An operator's touch screen hangs on the front of a machine cabin, tilted back 10 degrees from it. Design what holds it. The datum is the middle of the mounting face.

1. The face has four M6 threads, at ±65 across and ±25 up.
2. The screen has a boss on its back, 200 mm wide, with two M6 threads in each side. With the screen in place they lie 46.5 mm forward and 33.7 mm down, and 36.1 mm forward and 25.4 mm up.
3. The screen weighs 8 kg, centred about 80 mm forward. Its slab begins about 65 mm forward.
4. Cables leave behind the boss, and need the space above and below it open.
5. The tilt must not slip when the screen is pressed.
6. Dry side of the cabin. 15 a year.

The threads are in the boss's sides, so the bracket is a U that grips it: a back on the cabin and two cheeks. It is laser-cut from 3.04 mm DC01, folded twice and powder-coated.

Inside, the U is 201 mm wide, which leaves the boss 0.5 mm on each side. The powder coat takes about 0.08 mm of it, and two folds can bring the whole width out 0.5 mm under. With only 0.2 mm on each side, the U could so end up 0.26 mm too narrow for the boss. At 201 mm the boss slides in with at least 0.17 mm on each side, and the screws pull the cheeks tight. The cheeks reach 55 mm forward, far enough for the front holes and short of the screen's slab. Two holes in each cheek sit at the tilted positions. The tightened screws hold the angle. Should they slacken, the holes' 0.6 mm of play lets it shift by about 0.6 degrees either way and no further, where a single clamped pivot could swing.

The bracket is 90 mm high and open above and below for the cables. The screen's weight makes 78 N x 80 mm = 6.3 Nm, which puts only about 40 N on each upper screw. All holes are 6.6 mm for M6.

The part in CadQuery (millimetres):

```python
"""Screen bracket."""

import cadquery as cq

T3 = 3.04
CLEAR = {3: 3.4, 4: 4.5, 5: 5.5, 6: 6.6, 8: 9, 10: 11, 12: 13.5, 16: 17.5}  # ISO 273 medium
CABIN_FRONT = -1190
SCREEN_AT = (-190, -1258, 505)
SCREEN_TILT = 10
SCREEN_BOSS = (200, 110, 40)
SCREEN_PIVOTS = [(-30, -24), (30, -24)]
SCREEN_BOLTS = [(x, y) for x in (-65, 65) for y in (-25, 25)]

SHELF_N = CABIN_FRONT - T3
SCREEN_PLACE = (
    cq.Location(SCREEN_AT)
    * cq.Location((0, 0, 0), (1, 0, 0), -SCREEN_TILT)
    * cq.Location(cq.Plane.named("XZ"))
)

half, reach = SCREEN_BOSS[0] / 2 + T3 + 0.5, 55  # 0.5 mm beside the boss, for the powder coat and the folds' tolerance
width = 90
pivots = [(SCREEN_PLACE * cq.Location((0, y, z))).toTuple()[0] for y, z in SCREEN_PIVOTS]

inside = (
    cq.Workplane("XZ", origin=(0, -T3, 0))
    .rect(2 * (half - T3), width)
    .extrude(reach)
    .edges("|Z and >Y")
    .fillet(T3)
)
part = (
    cq.Workplane("XZ")
    .rect(2 * half, width)
    .extrude(reach)
    .edges("|Z and >Y")
    .fillet(2 * T3)
    .cut(inside)
)
part = (
    part.copyWorkplane(cq.Workplane("XZ"))
    .pushPoints(SCREEN_BOLTS)
    .circle(CLEAR[6] / 2)
    .cutThruAll()
)
part = (
    part.copyWorkplane(cq.Workplane("YZ"))
    .pushPoints([(y - SHELF_N, z - SCREEN_AT[2]) for _, y, z in pivots])
    .circle(CLEAR[6] / 2)
    .cutThruAll()
)

result = part
```
